The wall round a laser cell hangs on 31 free-standing posts, and each post's foot needs a pair of braces on the inner side.

Datum: where the post's inner face meets its foot plate, in the middle of the post.
- The post is a 140 x 80 mm steel tube with 4 mm walls, bent about its weak axis.
- The foot plate is 10 mm steel and reaches 220 mm inward.
- M20 anchors with 37 mm washers stand 88 mm either side of the middle, 37 and 187 mm inward. A spanner has to reach them.
- Load: 1 kN against the wall, 1.5 m up.
- A weld runs along the corner between post and foot before the braces go on.
- 62 pieces a year, painted with the post.

With 62 a year, the brace should be one flat laser-cut triangle that needs no folding. It is S235, 8 mm thick, 200 mm along the foot and 160 mm up the post. The pair stands 50 mm either side of the middle, which leaves 15 mm to the anchors' washers.

The push makes 1.5 kN·m at the foot, or 750 N·m for each brace. The weakest section runs from the inner corner square to the sloping edge and is about 128 mm deep. Its modulus is 8 × 128² / 6 = 21,800 mm³, so the stress is 34 MPa.

The inner corner is cut off by 10 mm to clear the weld that is already there. The tips end in 15 mm blunt edges, since a sharp point would burn away when welded.

The part in build123d (millimetres):

```python
"""Post gusset, drawn lying flat. The origin is where post and foot meet, in the middle of the gusset's thickness, 50 mm to the side of the post's middle; -X runs inward along the foot, +Y up the post."""

from build123d import *

GUSSET = (200, 160, 8)


def outline(points, radius=0):
    """A closed polygon as a sketch, its corners rounded."""
    with BuildSketch() as sketch:
        with BuildLine():
            Polyline(*points, close=True)
        make_face()
        if radius:
            fillet(sketch.vertices(), radius)
    return sketch.sketch


def slab(sketch, z0, z1, at=Pos(), mode=Mode.ADD):
    extrude(at * Pos(0, 0, z0) * sketch, z1 - z0, dir=Plane(at).z_dir, mode=mode)


long, high, t = GUSSET
with BuildPart() as part:
    slab(outline([(0, 10), (0, high), (-15, high), (-long, 15), (-long, 0), (-10, 0)]), -t / 2, t / 2)

result = part.part
```
